Each stator tooth needs an insulating end piece at both ends, the same part front and rear, to guide 98 turns of 0.266 mm wire. At 24 a motor that makes 1.2 million a year.

Datum: the end of the iron; radii run from the motor axis along the tooth.

- Tooth 2.8 wide, from its tip's back at 12.7 to the yoke at 16.5. Bore radius 12; the next tooth is 30 degrees on.
- The iron has a 1.2 hole at 16.4, 1.5 deep.
- Insulating film stands 2 above the iron along both flanks. The end turns pile up 2.35 high.
- The housing's bore is 36 in diameter.
- At the rear, a circuit board rests 4.85 above the iron. Two 0.6 mm terminal pins reach it at radius 17.15, 1.7 either side of the middle. Each needs 1.5 free under the board for wire wraps, and is then soldered.

Soldering heat reaches the part through its pins and the walls are thin, so I mould it in PPS with 40% glass.

A saddle as wide as the tooth stands 2.3 high, so the film's 2 mm cuffs lap its flanks; its top edges are rounded 0.3 for the wire. The cheeks are 4.85 tall and carry the board. The inner one is 0.7 thick at its middle and 6 wide, which leaves about 0.2 to the next bobbin. The outer one is 8 wide and reaches 17.85, 0.15 short of the housing.

Two ledges in the outer cheek, at 3.35, give each pin its 1.5 mm for wraps. The pin holes are 0.59, a light press, and 2 deep. A groove of 0.3 x 0.4 leads the wire's start down behind the turns, so that later turns don't cross it. A stud of 1.1 x 1.3 in the iron's hole places the piece until the coil holds it.

With straight walls, the cheeks and the saddle would drag in the mould. So they lean 0.5 degrees, thinner toward the top, and the sizes above are those at the iron: over 4.85 that takes 0.04 off each face, and leaves the inner cheek 0.62 thick at the top. The saddle loses 0.02 a side, and the cuffs still lap it; its ends run 0.1 into the cheeks, which lean away from it. On the ledges' sides, the groove and the stud, 0.5 degrees comes to 0.013 at most, which the toolmaker adds within tolerance. The pin holes stay straight, to grip.

The part in CadQuery (millimetres):

```python
"""Bobbin. Half a bobbin: it sits on one end of a tooth, between the liners' cuffs, and the coil's end turns run over its saddle."""

import math

import cadquery as cq

TIGHT = 0.005  # a pin over its hole, on each side
STATOR_ID = 24
TOOTH_W = 2.8
TIP_BACK = 12.7
YOKE_FACE = 16.5
STUD_X = 16.4
STUD_D = 1.1
STUD_H = 1.3
LINER_T = 0.125
LINER_CUFF = 2
SADDLE_R = 0.3
END_TURNS_OUT = 2.35
SADDLE_H = LINER_CUFF + SADDLE_R
LINER_WING = SADDLE_H + END_TURNS_OUT
INNER_CHEEK_W, OUTER_CHEEK_W, CHEEK_H, CHEEK_D = 6, 8, LINER_WING + 0.2, 35.7
COIL_OUT = YOKE_FACE - LINER_T
PIN_X = 17.15
PIN_Y = 1.7
PIN_D = 0.6
PIN_DEPTH = 2
WRAP_H = 1.5
LEDGE_H, LEDGE_W, START_GROOVE = CHEEK_H - WRAP_H, 1.6, (0.33, 0.4)  # measured from the cheek's foot: 0.3 deep where the cheek has leaned back
DRAFT = 0.5  # degrees, on the cheeks and the saddle
CHEEK_LEAN = CHEEK_H * DRAFT / 57.3  # how far a cheek's face moves over its height
SINK = 0.1  # the saddle's ends run into the cheeks, which lean away from it

saddle_top = TOOTH_W / 2 - SADDLE_H * math.tan(math.radians(DRAFT))
bobbin = (
    cq.Workplane("YZ", origin=(TIP_BACK - SINK, 0, 0))
    .polyline([(-TOOTH_W / 2, 0), (TOOTH_W / 2, 0), (saddle_top, SADDLE_H), (-saddle_top, SADDLE_H)])
    .close()
    .extrude(YOKE_FACE - TIP_BACK + 2 * SINK)
    .edges("|X and >Z")
    .fillet(SADDLE_R)
)

# inner and outer cheek, each thinner toward its top
for face, radius, width, side in (
    (TIP_BACK, STATOR_ID / 2, INNER_CHEEK_W, -1),
    (YOKE_FACE, CHEEK_D / 2, OUTER_CHEEK_W, 1),
):
    cheek = cq.Workplane("XY")
    for z, lean in ((0, 0), (CHEEK_H, CHEEK_LEAN)):
        x, r, y = face + side * lean, radius - side * lean, width / 2 - lean
        arc_x = math.sqrt(r**2 - y**2)
        cheek = (
            cheek.workplane(offset=z)
            .moveTo(x, -y)
            .lineTo(arc_x, -y)
            .threePointArc((r, 0), (arc_x, y))
            .lineTo(x, y)
            .close()
        )
    bobbin = bobbin.union(cheek.loft(ruled=True))

stud = cq.Workplane("XY").center(STUD_X, 0).circle(STUD_D / 2).extrude(-STUD_H)
bobbin = bobbin.union(stud)

# a ledge for each pin, and a groove that leads the start of the wire down behind the turns
pins = cq.Workplane("XY", origin=(0, 0, LEDGE_H)).pushPoints([(PIN_X, PIN_Y), (PIN_X, -PIN_Y)])
ledges = pins.rect(2 * (PIN_X - COIL_OUT), LEDGE_W).extrude(CHEEK_H)
bobbin = bobbin.cut(ledges)

pin_holes = (
    cq.Workplane("XY", origin=(0, 0, LEDGE_H))
    .pushPoints([(PIN_X, PIN_Y), (PIN_X, -PIN_Y)])
    .circle((PIN_D - 2 * TIGHT) / 2)
    .extrude(-PIN_DEPTH)
)
bobbin = bobbin.cut(pin_holes)

groove = cq.Workplane("XY", origin=(YOKE_FACE, PIN_Y - LEDGE_W / 2, SADDLE_H)).box(
    *START_GROOVE, LEDGE_H, centered=False
)
bobbin = bobbin.cut(groove)

result = bobbin
```
